Two 14500 lithium cells lie side by side, in opposite directions, on a circuit board inside a classroom robot. Design what holds them. Cells vary from 14.0 to 14.5 mm across and 49.2 to 50.5 mm long, including a plus button 5 mm wide and 1 mm high; their axes are 14.8 mm apart. From the middle of the pair, the board has 2.1 mm holes 19.5 mm to each end on the centreline, and holes for four spring contacts 28.3 mm to each end on the cells' axes. A contact is 4 mm wide and 13.2 mm tall above its seat, is soldered below, and presses with about 4 N; more than 1.4 mm of squeeze may bend it for good. Posts limit the length to 30.4 mm each way, and a deck lies 17.9 mm above. Cells go in and out by hand once that deck is taken off, and no pole may be touched from the ends. Any mould must do without slides; 3,000 a year.

The holder must grip cells of varying size, guard the contacts and come from a two-part mould. I choose ABS, which can flex at the clips.

Cradles are cut at 14.7 mm, clear of the thickest cell. Lips between the cells reach over their inner sides near the ends; windows in the floor let the mould form the lips from below. Outside each cell stand two fingers, 1.4 mm thick. Lip and finger leave 13.2 mm, so a 14.5 mm cell pushes the finger out by 1.3 mm. Over its 12 mm length that strains the root by 3 × 1.4 × 1.3/(2 × 12²) = 1.9%, acceptable for rare cell changes.

Each contact stands in its own pocket behind a closed end wall. Two ribs beside it stop the cell at its base or plus shoulder, with 50.2 mm between them for the body, before the contact is squeezed too far.

Two tapered pegs locate the holder. The contacts, soldered under the board, keep it down, so it needs no screws. It is 59.8 mm long and 15 mm high.

The part in CadQuery (millimetres):

```python
"""Cell holder. Each cell is pushed in between the lips and two fingers. The contacts stand inside, and their soldered tails hold the holder on its board."""

import cadquery as cq
from math import radians, sqrt, tan

DRAFT = 1
BOARD_T = 1.6
SHUT_OFF = 3
CELL_D = 14.2
CELL_PITCH = 14.8
CELL_TIP = 1
CELL_ROOM = 14.7  # cradles and lips clear the thickest cell, 14.5
HOLDER_L = 59.8
HOLDER_W = 29.6
HOLDER_H = 15
HOLDER_CORNER = 1.6
HOLDER_WALL, HOLDER_SIDE, HOLDER_FLOOR, HOLDER_SIDE_H = 1.5, 1.2, 1, 4.4
GROOVE_DEEP, GROOVE_STEPS = 0.3, ((0, 4.4), (7.5, 6.6))  # height and width; blind, so that no pole is bare
POCKET_X = 25.6  # from here outward each contact has a pocket of its own
STOP_PITCH, STOP_T, STOP_H, STOP_LEAD = 7.2, 1.1, 11, 1.5  # two ribs beside each contact stop the cell before it crushes the spring
CRADLES, CRADLE_T = (-16, 0, 16), 1.1
LIP_X, LIP_W, LIP_LOW, LIP_LEAD = 21.5, 2.8, 11, 0.6  # over the cells' inner shoulders
FINGER_X, FINGER_W, FINGER_T, FINGER_H, FINGER_SLIT, FINGER_ROOT = 5.5, 5, 1.4, 13, 1.2, 0.6  # spring outward; 13.2 from the lips
PEG_X = 19.5
PEG_D = 2
CONTACT_SLOT = (1, 1.2)
CELL_UP = HOLDER_FLOOR + CELL_D / 2


def flare(places, length, width, height, draft):
    """Blocks that start at the given places and widen along their height."""
    wider = 2 * abs(height) * tan(radians(draft))
    block = (
        cq.Workplane()
        .rect(length, width)
        .workplane(offset=height)
        .rect(length + wider, width + wider)
        .loft()
        .val()
    )
    return places.eachpoint(lambda loc: block.moved(loc), True)


def lip_windows():
    """The room under the cell holder's two lips, down through its floor."""
    middle = HOLDER_FLOOR + CELL_ROOM / 2
    edge = middle + sqrt(CELL_ROOM ** 2 - (CELL_PITCH - LIP_W) ** 2) / 2
    cells = (
        cq.Workplane("YZ")
        .pushPoints([(-CELL_PITCH / 2, middle), (CELL_PITCH / 2, middle)])
        .circle(CELL_ROOM / 2)
        .extrude(HOLDER_L / 2)
    )
    lip = (
        cq.Workplane("YZ")
        .center(0, LIP_LOW + HOLDER_H / 2)
        .rect(CELL_PITCH, HOLDER_H)
        .extrude(HOLDER_L / 2)
        .cut(cells)
    )
    start = cq.Workplane(origin=((LIP_X + POCKET_X) / 2, 0, edge))
    return (
        flare(start, POCKET_X - LIP_X, LIP_W, -edge, SHUT_OFF)
        .cut(lip)
        .mirror("YZ", union=True)
    )


windows, lean, inside = lip_windows(), tan(radians(DRAFT / 2)), HOLDER_L / 2 - HOLDER_WALL
finger_y = (CELL_PITCH + CELL_D + FINGER_T) / 2 - CELL_UP * tan(radians(DRAFT))

divider_l = inside + HOLDER_WALL / 2 - LIP_X
dividers = (
    cq.Workplane()
    .center(LIP_X - 0.1 + divider_l / 2, 0)
    .rect(divider_l, LIP_W + 0.2)
    .extrude(HOLDER_H, taper=DRAFT / 2)
    .edges("|X and >Z")
    .chamfer(LIP_LEAD)
    .mirror("YZ", union=True)
)

stops = cq.Workplane()
for x, y in ((POCKET_X - CELL_TIP, CELL_PITCH / 2), (POCKET_X, -CELL_PITCH / 2)):  # at one cell's plus shoulder, at the other's base
    stop_l = inside + HOLDER_WALL / 2 - x
    stops = stops.pushPoints(
        [(x + stop_l / 2, y - STOP_PITCH / 2), (x + stop_l / 2, y + STOP_PITCH / 2)]
    ).rect(stop_l, STOP_T)
stops = (
    stops.extrude(STOP_H, taper=DRAFT / 2)
    .edges("|Y and >Z")
    .filter(lambda e: e.Center().x < inside)
    .chamfer(STOP_LEAD)
)
stops = stops.union(stops.rotate((0, 0, 0), (0, 0, 1), 180))

holder = (
    cq.Workplane()
    .rect(HOLDER_L, HOLDER_W)
    .extrude(HOLDER_H, taper=DRAFT / 2)
    .edges("|X and >Z")
    .chamfer(HOLDER_CORNER)
)
holder = holder.cut(
    flare(cq.Workplane(origin=(0, 0, HOLDER_SIDE_H)), 2 * POCKET_X, 2 * HOLDER_W, HOLDER_H, DRAFT / 2)
)
pocket_y = (HOLDER_W / 2 - HOLDER_SIDE / 2) / 2
holder = holder.cut(
    flare(
        cq.Workplane(origin=(0, 0, HOLDER_FLOOR)).pushPoints([(0, -pocket_y), (0, pocket_y)]),
        2 * inside,
        HOLDER_W / 2 - 1.5 * HOLDER_SIDE,
        HOLDER_H,
        DRAFT / 2,
    )
)
holder = holder.union(
    cq.Workplane()
    .pushPoints([(x, 0) for x in CRADLES])
    .rect(CRADLE_T, HOLDER_W - HOLDER_SIDE)
    .extrude(HOLDER_SIDE_H, taper=DRAFT / 2)
)
cell_plane = cq.Plane(origin=(0, 0, HOLDER_FLOOR + CELL_ROOM / 2), xDir=(0, 0, -1), normal=(1, 0, 0))
holder = holder.cut(
    cq.Workplane(cell_plane)
    .pushPoints([(0, -CELL_PITCH / 2), (0, CELL_PITCH / 2)])
    .cylinder(2 * LIP_X, CELL_ROOM / 2, combine=False)
)
holder = holder.union(dividers).union(stops).cut(windows)

holder = holder.cut(
    flare(
        cq.Workplane(origin=(0, 0, HOLDER_FLOOR)).rarray(2 * FINGER_X, HOLDER_W, 2, 2),
        FINGER_W + 2 * FINGER_SLIT,
        4 * HOLDER_SIDE,
        HOLDER_SIDE_H,
        DRAFT,
    )
)
holder = holder.union(
    cq.Workplane()
    .rarray(2 * FINGER_X, 2 * finger_y, 2, 2)
    .rect(FINGER_W, FINGER_T)
    .extrude(FINGER_H, taper=DRAFT)
)
holder = (
    holder.edges("|X")
    .filter(
        lambda e: abs(e.Center().z - HOLDER_FLOOR) < 0.01
        and abs(abs(e.Center().y) - (finger_y - FINGER_T / 2)) < 0.1
    )
    .fillet(FINGER_ROOT)
)

for z, wide in GROOVE_STEPS:
    holder = holder.cut(
        flare(
            cq.Workplane(origin=(0, 0, z)).rarray(HOLDER_L, CELL_PITCH, 2, 2),
            2 * (GROOVE_DEEP + z * lean),
            wide,
            HOLDER_H,
            DRAFT / 2,
        )
    )
holder = holder.cut(
    cq.Workplane()
    .rarray(2 * inside - CONTACT_SLOT[0], CELL_PITCH, 2, 2)
    .rect(*CONTACT_SLOT)
    .extrude(HOLDER_FLOOR)
)
for x in (-PEG_X, PEG_X):
    holder = holder.union(
        cq.Workplane(
            obj=cq.Solid.makeCone(PEG_D / 2 - 0.1, PEG_D / 2, BOARD_T, pnt=cq.Vector(x, 0, -BOARD_T))
        )
    )

result = holder
```
